- Lets one person lift a 20 kg fume extractor over a threshold, one hand on each side. Two a machine, 6,000 a year.
- It sits in a round-ended opening, 120.6 x 36.6 mm, lying level in a coated steel side wall 1.2 mm thick. Datum: centre of that opening on the wall's outer face.
- Load: 100 N upward on each handle.
- Four gloved fingers must fit.
- Behind the wall a filter case is drawn past; a lip above keeps it at least 23 mm in from the outer face.
- Above, latch levers end 46 mm from the datum.
- The cut steel edge must not touch the hand.
- It should go in from outside, without access from behind.

A closed finger pocket suits the short depth: it reaches 22 mm behind the wall's face, 1 mm clear of the passing case even when that slides along the lip. Inside it is 116 mm long and 32 mm high at the mouth, enough for four gloved fingers.

The load goes straight into the wall. The pocket's top side bears on 84 mm of steel edge, so 100 N / (84 x 1.2 mm) is about 1 MPa, which ABS carries easily. A bezel 2 mm thick laps the wall by 6.7 mm all round and covers the cut edge. The mouth is rounded by 1.5 mm for the fingers.

Each long wall has a ramped barb, 24 mm long, which snaps behind the sheet and hooks about 0.7 mm. It sits 0.3 mm clear of the sheet to leave room for the coat.

I mould it in ABS with 2 mm walls and 2 degrees of draft. The mould parts behind the bezel, and a small slide forms each barb.

The model, in OpenSCAD:

```openscad
// Handle. A finger pocket with a bezel; a barb on each long wall snaps behind the shell.

$fn = 96;

SHEET = 1.21;
HANDLE = [120, 36];
HANDLE_DEEP = 22;
HANDLE_WALL = 2;
BEZEL = 7;
BARB = 1;

DRAFT = 2;  // degrees
RIM = 1.5;  // fillet radius
ARC_STEPS = 24;
eps = 0.01;

catch = -SHEET - 0.3;
y = HANDLE[1] / 2;

function arc(centre, r, from, to) = [
    for (i = [0:ARC_STEPS])
        let (a = from + (to - from) * i / ARC_STEPS)
        centre + r * [cos(a), sin(a)]
];

// fillet between the floor and a drafted wall that starts at radius r, z = 0
function floor_fillet(r, fillet) = arc(
    [r - (HANDLE_DEEP - fillet) * tan(DRAFT) - fillet / cos(DRAFT), fillet - HANDLE_DEEP],
    fillet, -90, -DRAFT
);

// carries a half section (radius, z) around a slot
module slot() {
    straight = HANDLE[0] - HANDLE[1];

    for (x = [-straight / 2, straight / 2])
        translate([x, 0, 0])
            rotate_extrude()
                children();

    rotate([90, 0, 90])
        linear_extrude(height = straight, center = true) {
            children();
            mirror([1, 0]) children();
        }
}

module body_section() {
    polygon(concat(
        [[0, 0], [0, -HANDLE_DEEP]],
        floor_fillet(y, 2 * HANDLE_WALL),
        [[y, 0]]
    ));
}

module bezel_section() {
    r = y + BEZEL;
    polygon([[0, 0], [r, 0], [r - HANDLE_WALL * tan(DRAFT), HANDLE_WALL], [0, HANDLE_WALL]]);
}

module barb() {
    rotate([90, 0, 90])
        linear_extrude(height = 24, center = true)
            polygon([
                [y - 1, catch], [y - 1, catch - 6], [y - 0.3, catch - 6],
                [y + BARB, catch - 1], [y + BARB, catch]
            ]);
}

module pocket_section() {
    r = y - HANDLE_WALL;
    rim = [r - RIM * tan(DRAFT) + RIM / cos(DRAFT), -RIM];
    polygon(concat(
        [[0, eps], [0, -HANDLE_DEEP]],
        floor_fillet(r, HANDLE_WALL),
        arc(rim, RIM, 180 - DRAFT, 90),
        [[rim[0], eps]]
    ));
}

difference() {
    union() {
        slot() {
            body_section();
            bezel_section();
        }
        barb();
        mirror([0, 1, 0]) barb();
    }

    translate([0, 0, HANDLE_WALL])
        slot() pocket_section();
}
```
